Design the piece that goes between two miniature bearings on a gear shaft in a robot's wrist.

The bearings are 8 x 16 x 5. Their outer rings stand against two shoulders in a steel sleeve, 17.0 mm apart, and the sleeve's bore between the shoulders is 13 mm. The inner rings slide on an 8 mm shaft and are about 10.5 mm across at their faces. An M3 screw in the shaft's end pulls gear, inner rings and your piece together against a shoulder, with up to 2 kN. None of that pull may reach the balls. The shaft turns at up to about 5,200 rpm, in grease. Each robot has two such shafts, which makes 600 pieces a year.

The screw's pull must run from one inner ring to the other through solid metal. If the piece is shorter than the distance between the sleeve's shoulders, the pull goes through the balls instead. Length is therefore the size that matters: the tube is turned from C45 and both ends are ground, to a length of 17.01 to 17.02 mm. The program draws the middle, 17.015 mm. A length of 17.00 mm, the same as the sleeve's distance, would leave no margin: 2 kN squeezes the piece by 0.006 mm, and a small error in either piece could make it too short. The sleeve's designer is asked to hold its shoulders to 16.99 to 17.00 mm apart. Under the pull the spacer is then still 0.004 to 0.024 mm longer than the sleeve's distance. Much more would use up the bearings' own end play, which is only some 0.03 to 0.06 mm, and press on the balls the other way. With the screw tight, the shaft must still turn freely and have a little end play.

The outside is 10 mm, so it bears on the inner rings only and stays 1.5 mm clear of the standing sleeve. The bore is 8.1 mm and slides over the shaft with 0.05 mm all round, which keeps it close to centre at speed.

After the 0.15 mm chamfers, each end face has about 18 mm². At 2 kN that is some 110 MPa, which C45 takes without hardening.

CAD program (build123d, mm):

```python
"""Bearing spacer."""

import math
from collections import namedtuple
from build123d import *

TAP_DRILL = {3: 2.5, 4: 3.3, 5: 4.2, 6: 5, 8: 6.8, 10: 8.5, 12: 10.2}
SHAFT_SEAL = (10, 16, 4)
SMALL_SHAFT = 8
SLEEVE_NOSE = 20.5
SLEEVE_END = 51.5
SEAL_Y = SLEEVE_END - SHAFT_SEAL[2]
OUTER_BEARING = SEAL_Y - 5
WAYS = {s + a: Vector(*[(s == "+" or -1) * (a == b) for b in "XYZ"]) for s in "+-" for a in "XYZ"}
CUT = Mode.SUBTRACT


def point(axis, level, spot=(0, 0)):
    """The point at that level along the axis; spot gives the other two coordinates in the order x, y, z."""
    k = "XYZ".index(axis[-1])
    return Vector(*spot[:k], level, *spot[k:])


def outline(*corners):
    """A sketch through corners (a, b) or (a, b, radius)."""
    spots = [c[:2] for c in corners]
    turn = sum(p[0] * q[1] - q[0] * p[1] for p, q in zip(spots, spots[1:] + spots[:1]))
    with BuildSketch() as sketch:
        Polygon(*(spots if turn > 0 else spots[::-1]), align=None)
        for a, b, radius in [c for c in corners if len(c) == 3]:
            fillet(sketch.vertices().sort_by_distance((a, b, 0))[0], radius)
    return sketch.sketch


def turned(corners, axis="Z", centre=(0, 0), mode=Mode.ADD):
    """Revolves a section of (radius, level) corners."""
    across = Vector(0, 0, -1) if axis != "Z" else Vector(-1, 0, 0)
    plane = Plane(point(axis, 0, centre), x_dir=across, z_dir=across.cross(WAYS["+" + axis]))
    revolve(plane * outline(*corners), Axis(plane.origin, WAYS["+" + axis]), mode=mode)


def mouths(holes, down=0):
    """A location at each hole, so far under the face, with z out of it."""
    way = WAYS[holes.way]
    return [Plane(point(holes.way, holes.level, s) - way * down, z_dir=way).location for s in holes.spots]


def machine(*groups, frame=Location()):
    for h in groups:
        r = h.d / 2
        section = [(r + h.lead[0] * math.tan(math.radians(h.lead[1])), 0), (r, -h.lead[0])] if h.lead else [(r, 0)]
        if h.sink:
            section = [(h.wide / 2, 0), (h.wide / 2, -h.sink), (r, -h.sink)]
        section.append((r, -h.depth))
        if h.drilled:
            core = TAP_DRILL[h.size] / 2 if h.kind == "tap" else r - 0.1
            section += [(core, -h.depth), (core, -h.drilled)]
        with BuildPart(mode=Mode.PRIVATE) as cutter:
            turned([(0, 0), *section, (0, section[-1][1])])
        add([frame * place * cutter.part for place in mouths(h)], mode=CUT)


Round = namedtuple("Round", "outside inside edge cuts")


def stepped(run, edge, inside=False, open_ends=(True, True)):
    """The (radius, level) corners of a run of steps, with a chamfer on each outer edge."""
    levels, radii, s = run[::2], [d / 2 for d in run[1::2]], -1 if inside else 1
    corners = []
    for k, r in enumerate(radii):
        drops = [s * (r - radii[j]) if 0 <= j < len(radii) else 2 * edge * open_ends[j > 0] for j in (k - 1, k + 1)]
        first, last = [min(edge, drop / 2) if drop > 0.1 else 0 for drop in drops]
        corners += [(r - s * first, levels[k])] * bool(first) + [(r, levels[k] + first), (r, levels[k + 1] - last)] + [(r - s * last, levels[k + 1])] * bool(last)
    return corners


def profiles(piece):
    inside = piece.inside and stepped(piece.inside, piece.edge, True, (piece.inside[0] == piece.outside[0], piece.inside[-1] == piece.outside[-1]))
    return stepped(piece.outside, piece.edge), inside


def lathed(piece):
    for corners, mode in zip(profiles(piece), (Mode.ADD, CUT)):
        if corners:
            turned([(0, corners[0][1]), *corners, (0, corners[-1][1])], mode=mode)
    machine(*piece.cuts.values())


SPACER_OVER = 0.015  # over the 17 mm between the sleeve's shoulders; ground to 17.01 to 17.02 long
SPACER_END = OUTER_BEARING + SPACER_OVER
BEARING_SPACER = Round((SLEEVE_NOSE + 5, 10, SPACER_END), (SLEEVE_NOSE + 5, SMALL_SHAFT + 0.1, SPACER_END), 0.15, {})  # keeps the end screw's pull off the balls
piece = BEARING_SPACER

with BuildPart() as part:
    lathed(piece)

result = part.part
```
